- A robot's column rises 600 mm out of a cabinet roof. Two equal pieces form a sleeve round column and cables that travels with it; this is one of them.
- Outside of the finished sleeve: 382 × 200 mm, flush with the arm plate and cable box above.
- Top: ends just under the arm plate. A 197 mm square, 20 mm thick plate on the column lies inside, its centre 91 mm from the sleeve's middle along the long side.
- Bottom: a 379 × 197 mm floor plate, 3 mm thick, lies inside.
- A felt wiper with a 381 × 199 mm hole rubs on the sleeve. With the column down, its underside is 9.5 mm below the arm plate; the sleeve must still fill it with the column up.
- Column and both plates are already joined when the sleeve goes on.
- Hands can touch it; no edge or screw head may catch.

Because the column already stands with its plates, the sleeve has to close from two sides. Each piece is a channel: a 382 mm face with two flanges folded back 100 mm, so that the seams run down the middle of the narrow sides, away from the corners where the felt has to follow a bend.

The height is 629.5. Up to 609.5 is used by travel and wiper, and with the 0.5 mm gap at the top, 20.5 mm still hang below the felt at full lift.

DC01 sheet of 1.5 mm is enough, since the column carries all the load and the sleeve only meets felt and hands. It also sets the inside at 379 × 197, which fits both plates, so the piece is welded to them and needs no screws. The upper plate doesn't reach the far narrow side, so the two pieces are also welded to each other down both seams, in short runs against warping, and the seams are ground flush before coating; left open, their edges would catch hands and felt. Bends of 1.5 inside give a 3 mm outer corner. Laser and press brake make it without tooling, and it is coated with the column.

The model, in CadQuery:

```python
"""Shroud half."""

import cadquery as cq

SHEET, BEND_R = 1.5, 1.5
SHROUD_Z = 618
ARM_PLATE = 200
ARM_PLATE_Z = 1248
BOX = (182, 200, 60)
SHROUD = (ARM_PLATE + BOX[0], ARM_PLATE)

SHROUD_HEIGHT = ARM_PLATE_Z - 0.5 - SHROUD_Z


def make_shroud_half():
    """Two of these make a smooth sleeve round the column and its cables, which fills the roof's opening at every height.

    Drawn lying down: y runs up the sleeve from its lower edge, and the outside of the wide face is at z = 0."""
    x, bend = SHROUD[0] / 2, BEND_R + SHEET
    length = SHROUD[1] / 2
    return (
        cq.Workplane("XZ")
        .moveTo(-x, -length)
        .lineTo(-x, -bend)
        .tangentArcPoint((bend, bend))
        .lineTo(x - bend, 0)
        .tangentArcPoint((bend, -bend))
        .lineTo(x, -length)
        .lineTo(x - SHEET, -length)
        .lineTo(x - SHEET, -bend)
        .tangentArcPoint((-BEND_R, BEND_R))
        .lineTo(bend - x, -SHEET)
        .tangentArcPoint((-BEND_R, -BEND_R))
        .lineTo(SHEET - x, -length)
        .close()
        .extrude(-SHROUD_HEIGHT)
    )


result = make_shroud_half()
```
